- Stands across a submarine's dry hull at y 773 (aft from the nose) and keeps the thin skin round at 3 m depth. The next frames are 294 mm forward and 264 mm aft.
- Heights z from the hull's axis, x to either side.
- ABS skin: inside radius about 149. A keelson 12 wide and 12 high lies on it along the centreline.
- Strips behind the skin's top edge fill z 70 to 85 outboard of x 108. A coaming lies on top at z 85. It is open in the middle, about 143 mm wide here, and an 8 mm polycarbonate lid is set into it with 0.5 mm of play at each side.
- Two steel rails, 50 wide, centred at x ±35, rest on the frame with their undersides at z −117. Shoulder screws with M5 threads at x ±21 and ±49 hold them down and let them slide.
- A ballast tank 112 mm square, on the axis, is lowered in from above.
- A cable bundle of up to 20 mm passes high on each side.
- Two a year.

At 0.029 N/mm² this frame supports 279 mm of skin, so it carries a hoop thrust of 0.029 x 153 x 279 = 1.24 kN. I rout it from 12 mm ABS plate, which bonds to the skin and grows with it.

It is an open U, 172 mm wide at the top, so the tank drops straight in. The coaming bonded on top is open too, so it is the lid that closes the ring: under pressure the sides come in by its 0.5 mm of play, then bear on its edges. Below z −35 it narrows to a 22 mm web. The tightest places are the corners of the rail floor and the bridge over the keelson, where about 16 mm is left: 1,240/(16 x 12) = 6.5 MPa, low for ABS.

The floor at z −117 is 128 mm wide and leaves 4 mm beside each rail. Four holes, 6 mm and 11 deep, take M5 inserts. The keelson's slot is 3.5 mm higher than the keelson, so the cutter's corner radii stay clear of it. The upper cheeks have a 26 mm cable hole each, and notches for the strips.

The part in build123d (millimetres):

```python
"""Second frame."""

import math
from bisect import bisect
from collections import namedtuple
from functools import cache
from build123d import *

UP, DOWN, AFT, FORE, PORT, STARBOARD = (Vector(v) for v in ((0, 0, 1), (0, 0, -1), (0, 1, 0), (0, -1, 0), (1, 0, 0), (-1, 0, 0)))
SIDES = (1, -1)
FAR = 400
HULL_ROWS = [(0, 0), (20, 59), (60, 90), (160, 126), (300, 149), (500, 156), (900, 150), (1300, 143), (1550, 127), (1750, 99), (1900, 60), (1955, 26)]  # y, radius
AFTDECK_Y = 1600
SEAM_Z = 85
WALL = 4
BOND = 0.2
RING_WALL = 18
SHEER_W, SHEER_H = 14, 15  # a strip behind each long seam laps shell and coaming
Bulkhead = namedtuple("Bulkhead", "y outward d screw_circle seal opening")
AFT_BULKHEAD = Bulkhead(AFTDECK_Y + RING_WALL, AFT, 160, 148, 130, 124)
FRAME_T, FRAME_YS, FRAME_WEB, FRAME_WELL, FRAME_LUG, FRAME_LUG_Z = 12, (479, 773, 1037, 1218), 22, 64, 86, -35
KEELSON_H, ROUTER_R = 12, 3.5
DUCT_X, DUCT_Z, DUCT_D = 106, 52, 26
RAIL_X = 35
RAIL_T = 10
RAIL_Z = -107
RAIL_SCREW_YS = FRAME_YS[:3]
RAIL_SCREW_X = 14
PLANE_Y = 535
GLAND_X = 72
GLAND_PLAY = 0.6
CRANK_R = 25
CRANK_T = 8
STERN_HORN_R = 20
ROD_Z = 20
BRACKET_REACH = 50
BRACKET_HOLES = (17, 19)
SWIVEL_Z = 4
SWIVEL_PLAY = 0.1
STERN_Y = 1792
RUDDER_Y = 1832
YOKE_HALF = 26
COARSE = {3: 0.5, 4: 0.7, 5: 0.8, 6: 1, 8: 1.25}
Hole = namedtuple("Hole", "at along d depth thread pitch sink ream")


def hole(at, along, d, depth, thread=0, pitch=0, sink=0, ream=False):
    """A hole drilled from a point; with thread, it is tapped so deep, and d is the thread's size."""
    return Hole(Vector(at), Vector(along).normalized(), d, depth, thread, pitch or (COARSE[d] if thread else 0), sink, ream)


def place(at, z, x=None):
    return Location(Plane(Vector(at), x_dir=x, z_dir=z))


def point(frame, *at):
    return (frame * Pos(*at)).position


def polar(r, angle, z=0):
    return Vector(r * math.cos(math.radians(angle)), r * math.sin(math.radians(angle)), z)


def drill(holes, above=1):
    """Cuts holes out of the part being built."""
    tools = []
    for h in holes:
        steps = [(h.sink / 2, -above), (h.sink / 2, 0), (h.d / 2, (h.sink - h.d) / 2)] if h.sink else [(h.d / 2, -above)]
        steps += [(h.d / 2, h.thread), ((h.d - h.pitch) / 2, h.thread), ((h.d - h.pitch) / 2, h.depth)] if 0 < h.thread < h.depth else [(h.d / 2, h.depth)]
        outline = Face(Wire.make_polygon([(r, 0, z) for r, z in [(0, -above), *steps, (0, h.depth)]]))
        tools.append(place(h.at, h.along) * Rot(0, 0, 30) * Solid.revolve(outline, 360, Axis.Z))
    add(tools, mode=Mode.SUBTRACT)


@cache
def hull_line(inset=0):
    """The meridian in the XY plane, inset from the skin."""
    line = Edge.make_spline([Vector(r, y) for y, r in HULL_ROWS], [Vector(1, 0), polar(1, 130)], scale=False)
    if not inset:
        return line
    spots = [(k / 60) ** 1.5 for k in range(61)]
    ways = [line.tangent_at(t) for t in spots]
    return Edge.make_spline([line.position_at(t) + Vector(-w.Y, w.X) * inset for t, w in zip(spots, ways)], [ways[0], ways[-1]], scale=False)


@cache
def hull_table(inset):
    return [tuple(p)[1::-1] for p in hull_line(inset).positions([k / 1000 for k in range(1001)])]


def hull_r(y, inset=0):
    table = hull_table(inset)
    k = min(bisect(table, (y,)), len(table) - 1)
    (y0, r0), (y1, r1) = table[k - 1], table[k]
    return r0 + (r1 - r0) * (y - y0) / (y1 - y0)


def hull_x(y, z, inset=0):
    return math.sqrt(hull_r(y, inset) ** 2 - z * z)


Link = namedtuple("Link", "pivot arm rod length horn shaft foot head")
ROD_OFF, STERN_SERVO_Y = YOKE_HALF + SWIVEL_PLAY + SWIVEL_Z, AFT_BULKHEAD.y - BRACKET_REACH
CRANK_X = GLAND_X - GLAND_PLAY - CRANK_T
LINKS = [Link(Vector(CRANK_X - SWIVEL_PLAY - SWIVEL_Z, PLANE_Y, SEAM_Z), FORE, UP, SEAM_Z, FORE * CRANK_R, STARBOARD, FORE, STARBOARD),
         Link(Vector(ROD_OFF, STERN_Y, 0), UP, AFT, STERN_Y - STERN_SERVO_Y, DOWN * STERN_HORN_R, PORT, AFT, PORT),
         Link(Vector(0, RUDDER_Y, -ROD_OFF), STARBOARD, AFT, RUDDER_Y - STERN_SERVO_Y, PORT * STERN_HORN_R, DOWN, AFT, DOWN)]
EYES = [place(k.pivot + k.arm * CRANK_R - k.rod * k.length, k.shaft, k.rod) for k in LINKS]
SERVOS = [place(eye.position - k.horn - k.shaft * ROD_Z, k.shaft, k.foot) for eye, k in zip(EYES, LINKS)]


def sheer_x(y):
    """The inner edge of the port sheer strip."""
    return hull_x(y, SEAM_Z, WALL + BOND) - SHEER_W


FOOT_HOLES = [hole(point(SERVOS[0], BRACKET_REACH, s * BRACKET_HOLES[0], -BRACKET_HOLES[1]), FORE, 5, FRAME_T) for s in SIDES]
FRAME_HOLES = [[hole((s * RAIL_X + t * RAIL_SCREW_X, y, RAIL_Z - RAIL_T), DOWN, 6, 11) for s in SIDES for t in SIDES if y in RAIL_SCREW_YS] for y in FRAME_YS]


def keel_z(y):
    return -hull_x(y, FRAME_T / 2, WALL + BOND)


k = 1

y = FRAME_YS[k]
r = min(hull_r(y + s * FRAME_T / 2, WALL + BOND) for s in SIDES)
with BuildPart() as part:
    with BuildSketch() as room:
        Circle(r - FRAME_WEB)
        with Locations((0, FRAME_LUG_Z)):
            Rectangle(FAR, FAR, align=(Align.CENTER, Align.MIN), mode=Mode.SUBTRACT)
        fillet(room.vertices(), 2 * ROUTER_R)
        with Locations((0, RAIL_Z - RAIL_T)):
            RectangleRounded(2 * FRAME_WELL, FAR, ROUTER_R, align=(Align.CENTER, Align.MIN))
            Rectangle(FAR, FAR, align=(Align.CENTER, Align.MAX), mode=Mode.SUBTRACT)
        with Locations((0, FRAME_LUG_Z - 10)):
            Rectangle(2 * FRAME_LUG, FAR, align=(Align.CENTER, Align.MIN))
    with BuildSketch(Plane.XZ.offset(-y)):
        Circle(r)
        add(room.sketch_local, mode=Mode.SUBTRACT)
        with Locations((0, SEAM_Z)):
            Rectangle(FAR, FAR, align=(Align.CENTER, Align.MIN), mode=Mode.SUBTRACT)
        with Locations((0, keel_z(y) + KEELSON_H + ROUTER_R)):
            RectangleRounded(FRAME_T + BOND, FAR, ROUTER_R, align=(Align.CENTER, Align.MAX), mode=Mode.SUBTRACT)
        with Locations(*[(s * (sheer_x(y) - ROUTER_R + FAR / 2), SEAM_Z - SHEER_H) for s in SIDES]):
            RectangleRounded(FAR, FAR, ROUTER_R, align=(Align.CENTER, Align.MIN), mode=Mode.SUBTRACT)
        with Locations((DUCT_X, DUCT_Z), (-DUCT_X, DUCT_Z)):
            Circle(DUCT_D / 2, mode=Mode.SUBTRACT)
    web = part.pending_faces[-1]
    part.pending_faces.clear()
    extrude(web, FRAME_T / 2, both=True)
    if FRAME_HOLES[k]:
        drill(FRAME_HOLES[k] + FOOT_HOLES * (k == 0))

result = part.part
```
